A robot vacuum cleaner needs a spinning brush at its front corner to flick dirt out of edges toward the main brush.

- Drive: a spindle points down and ends 6.2 mm above the floor. Its last 3.6 mm are 5 mm square; above them it is round, about 7 mm across. A 2.2 mm screw can enter its end.
- The robot's underside is 10 mm above the floor; everything must fit below it.
- Sweep at least 65 mm from the spindle's axis. Beyond 75 mm it would catch the main brush.
- The bristles are bought as flat nylon bundles, 1.6 mm thick and 3.2 wide at the root. They must press on the floor.
- Speed 125 rpm. Torque 0.04 N m in use, 0.4 N m in a jam.
- It hits chair legs and skirting all day and must not mark them. The owner replaces it when worn.
- 100,000 a year.

It strikes furniture constantly, so hub and arms are soft but tough: TPU, injection moulded straight over the bristle bundles, which saves fixing them afterwards.

Three arms, 120° apart, leave a 24 mm hub and end at radius 26. Each grips 10 mm of its bundle. The bristles sweep 72 mm. They slope down at 12°, so that unbent tips would lie 7 mm below the floor; the floor bends them up, and that gives the pressure.

A square socket 3.6 mm deep takes the torque. Its peak face pressure is 3 × 40 / (5² × 3.6) = 1.3 MPa in use and 13 MPa in a jam, which needs a hard grade and a test. The screw only keeps the brush on. Its head sits in a recess, under 1.5 mm of material.

The hub ends 9.8 mm up and is hollow from below, so its walls stay even.

The part in OpenSCAD (millimetres):

```openscad
// Side brush. The spindle's square drives it; its screw only keeps it on.

$fn = 96;
eps = 0.01;

DRAFT = 0.7;
SMALL_CLEAR = 2.5;
BELLY = 10;
SIDE_ARMS = [-89, 31, 151];
SIDE_ARM_R = 26;
SIDE_HUB_R = 12;  // where the arms leave the hub
SIDE_ARM_Z = 6.6;
TUFT_ROOT = 16;
TUFT_W = 3.2;
TUFT_T = 1.6;
TUFT_DROOP = 12;
SPINDLE_SQUARE = 5;
SPINDLE_END = 6.2;
SIDE_HUB_TOP = 9.8;

seat = SPINDLE_END - 1.5;
foot = 2.2;

function xy(p) = [p[0], p[1]];
function unit(v) = v / norm(v);

// The arc that rounds corner p between its neighbours a and b, counterclockwise.
function rounded(a, p, b, r, steps = 16) =
    let (
        u = unit(a - p),
        v = unit(b - p),
        half = acos(u * v) / 2,
        inward = unit(u + v),
        centre = p + inward * r / sin(half),
        middle = atan2(-inward[1], -inward[0])
    )
    [for (i = [0 : steps])
        let (angle = middle + (90 - half) * (2 * i / steps - 1))
        centre + r * [cos(angle), sin(angle)]];

// A polygon; a third number in a point rounds that corner.
module outline(points) {
    n = len(points);
    polygon([for (i = [0 : n - 1])
        let (p = points[i])
        each len(p) > 2
            ? rounded(xy(points[(i + n - 1) % n]), xy(p), xy(points[(i + 1) % n]), p[2])
            : [p]]);
}

// A profile of (radius, z) turned about z.
module revolved(profile) {
    rotate_extrude() outline(profile);
}

// Height of the middle of a side brush's arm, and of its tuft.
function arm_height(radius) = SIDE_ARM_Z - (radius - SIDE_HUB_R) * tan(TUFT_DROOP);

// A band along that line.
module sloping(thickness, start, end, width) {
    half = thickness / 2;
    rotate([90, 0, 0])
        linear_extrude(height = width, center = true)
            polygon([
                [start, arm_height(start) - half],
                [end, arm_height(end) - half],
                [end, arm_height(end) + half],
                [start, arm_height(start) + half]
            ]);
}

module arm() {
    intersection() {
        sloping(4, 8, SIDE_ARM_R + 1, 20);
        linear_extrude(height = BELLY)
            outline([[9, -3.5], [SIDE_ARM_R, -2.7, 1], [SIDE_ARM_R, 2.7, 1], [9, 3.5]]);
    }
}

// The slot that holds the root of a bundle of bristles.
module tuft_slot() {
    sloping(TUFT_T, TUFT_ROOT, SIDE_ARM_R + 1, TUFT_W);
}

module side_hub_hollow() {
    revolved([[5, 0], [9.8, 0], [9.5, SIDE_HUB_TOP - 3.4], [5.2, SIDE_HUB_TOP - 2]]);
}

// The spindle's square, narrowing downward from the top of the hub.
module square_pocket() {
    depth = SIDE_HUB_TOP - SPINDLE_END;
    top = SPINDLE_SQUARE + 0.05;
    bottom = top - 2 * depth * tan(0.5);
    translate([0, 0, SPINDLE_END])
        linear_extrude(height = depth + eps, scale = top / bottom)
            square(bottom, center = true);
}

difference() {
    union() {
        revolved([
            [0, foot],
            [SIDE_HUB_R - 0.2, foot],
            [SIDE_HUB_R, SIDE_ARM_Z],
            [SIDE_HUB_R - 0.2, SIDE_HUB_TOP - 0.6, 1],
            [7, SIDE_HUB_TOP],
            [0, SIDE_HUB_TOP]
        ]);
        for (a = SIDE_ARMS) rotate(a) arm();
    }
    for (a = SIDE_ARMS) rotate(a) tuft_slot();
    side_hub_hollow();
    square_pocket();
    cylinder(h = seat, r1 = 3.2, r2 = 3.2 - seat * tan(DRAFT));
    cylinder(h = SPINDLE_END + eps, d = SMALL_CLEAR);
}
```
